- Holds one folding arm of a drone between two deck plates; 300 a year.
- Datum: the pivot axis, level and across the arm, 7.5 mm above the lower plate. The plates stand 36 mm apart.
- Arm root: 28 mm wide, on an M4 bolt. In flight its flat back, 8 mm inboard of the pivot and up to 28 mm above it, must rest on a stop. The back's two upright corners are bevelled 4 mm, which leaves 20 mm of flat.
- On one side an 8 mm sleeve slides along the bolt and presses the root for friction.
- Both plates have holes for M3 screws 11 and 26 mm inboard, 17.2 mm either side of the arm's middle, and end 7 mm outboard.
- Leads with a plug need a 12 mm way through a rubber grommet, 14 mm above the pivot.
- Thrust: 25 N upward, 323 mm outboard. Light rain.

Spacing the plates, carrying the pivot and stopping the arm all need exact faces, so I mill one block from 6061-T6 and anodise it.

- In plan it is an H, 36 mm high: two 6 mm cheeks joined by a 5 mm web. The root has 0.2 mm a side between the cheeks.
- The web's face lies 8 mm inboard and is the stop. Thrust gives 25 × 0.323 = 8 N m, roughly 400 N at 20 mm above the pivot. Over the 28.4 mm span that bends the web to about 16 MPa, with its cable hole taken off.
- That hole is 15 mm, for a grommet with a 12 mm bore.
- The pivot is reamed 4 mm in line through both cheeks, then opened to 8 mm in one of them for the sleeve.
- Each end has four M3 threads, 7 mm deep.
- The inner corners have a 4.2 mm radius, which a stout cutter reaches.

The part in build123d (millimetres):

```python
"""Hinge block. Spaces the plates; the arm's root swings between its cheeks, and thrust presses it on the web.
z = 0 is the top of the lower plate, 7.5 under the pivot; x runs outboard from the pivot."""

import math
from build123d import *

CUT = Mode.SUBTRACT
PITCH = {2: 0.4, 2.5: 0.45, 3: 0.5, 4: 0.7, 5: 0.8, 10: 1.5}  # metric coarse
PLATE_T, LOWER_Z, PLATE_GAP = 2, 745.5, 36
FOLD_Z = 755
ARM_LIFT = 15
ROOT_W = 28
ROOT_BACK = 8
CHEEK_T = 6
FOLD_PLAY = 0.2
FOLD_SLEEVE_D = 8
CHEEK_Y = ROOT_W / 2 + FOLD_PLAY + CHEEK_T / 2
BLOCK_SCREWS = [(x, s * CHEEK_Y) for x in (-26, -11) for s in (-1, 1)]


def tan(angle):
    return math.tan(math.radians(angle))


def outline(points, plane=Plane.XY):
    """A sketch through points; a third number rounds that corner, as far as its two sides have room."""
    corners = [Vector(p[:2]) for p in points]
    ways = [(b - a).normalized() for a, b in zip(corners, corners[1:] + corners[:1])]
    turns = [ways[k - 1].get_angle(way) for k, way in enumerate(ways)]
    wanted = [p[2] * tan(turn / 2) if len(p) == 3 else 0 for p, turn in zip(points, turns)]
    room = [min(1, ((corners[k] - corners[k - 1]).length - 0.02) / max(wanted[k] + wanted[k - 1], 1e-6)) for k in range(len(points))]
    edges, ends = [], []
    for k, corner in enumerate(corners):
        cut = wanted[k] * min(room[k], room[(k + 1) % len(points)])
        ends.append((corner - ways[k - 1] * cut, corner + ways[k] * cut))
        if cut > 1e-3:
            edges.append(Edge.make_tangent_arc(ends[k][0], ways[k - 1], ends[k][1]))
    edges += [Edge.make_line(ends[k - 1][1], ends[k][0]) for k in range(len(points))]
    return plane * Face(Wire(edges))


def prism(points, plane, start, end, mode=Mode.ADD):
    extrude(outline(points, plane.offset(start)), amount=end - start, dir=plane.z_dir, mode=mode)


def drilled(holes):
    """Holes as (diameter, mouth, way, depth, kind); under a "blind tap" the tap drill goes three pitches deeper."""
    cutters = []
    for d, mouth, way, depth, *kind in holes:
        cutters.append(Solid.make_cylinder(d / 2, depth, Plane(mouth, z_dir=way)))
        if kind == ["blind tap"]:
            cutters.append(Solid.make_cylinder((d - PITCH[d]) / 2, depth + 3 * PITCH[d], Plane(mouth, z_dir=way)))
    if cutters:
        add(cutters, mode=CUT)


def end_taps(d, depth, length, places=((0, 0),)):
    """Blind tapped holes in both ends of a piece that stands on z = 0."""
    return [(d, (x, y, z), (0, 0, way), depth, "blind tap") for z, way in ((0, 1), (length, -1)) for x, y in places]


BLOCK_PIVOT = FOLD_Z - LOWER_Z - PLATE_T
LOOM_WAY = (-ROOT_BACK - 5, 0, BLOCK_PIVOT + ARM_LIFT - 1)
LOOM_WAY_D = 15
BLOCK_TAPS = end_taps(3, 7, PLATE_GAP, BLOCK_SCREWS)
BLOCK_CROSS = [(4, (0, -CHEEK_Y - CHEEK_T / 2, BLOCK_PIVOT), (0, 1, 0), 2 * CHEEK_Y + CHEEK_T, "ream"), (LOOM_WAY_D, LOOM_WAY, (1, 0, 0), 5),
               (FOLD_SLEEVE_D, (0, -CHEEK_Y - CHEEK_T / 2, BLOCK_PIVOT), (0, 1, 0), CHEEK_T + 0.5, "ream")]


def block_outline():
    inner, outer = CHEEK_Y - CHEEK_T / 2, CHEEK_Y + CHEEK_T / 2
    half = [(-ROOT_BACK, inner, 4.2), (7, inner, 1), (7, outer, 1), (-30, outer, 1), (-30, inner, 1), (-ROOT_BACK - 5, inner, 4.2)]
    return half + [(x, -y, r) for x, y, r in reversed(half)]


with BuildPart() as part:
    prism(block_outline(), Plane.XY, 0, PLATE_GAP)
    drilled(BLOCK_TAPS + BLOCK_CROSS)

result = part.part
```
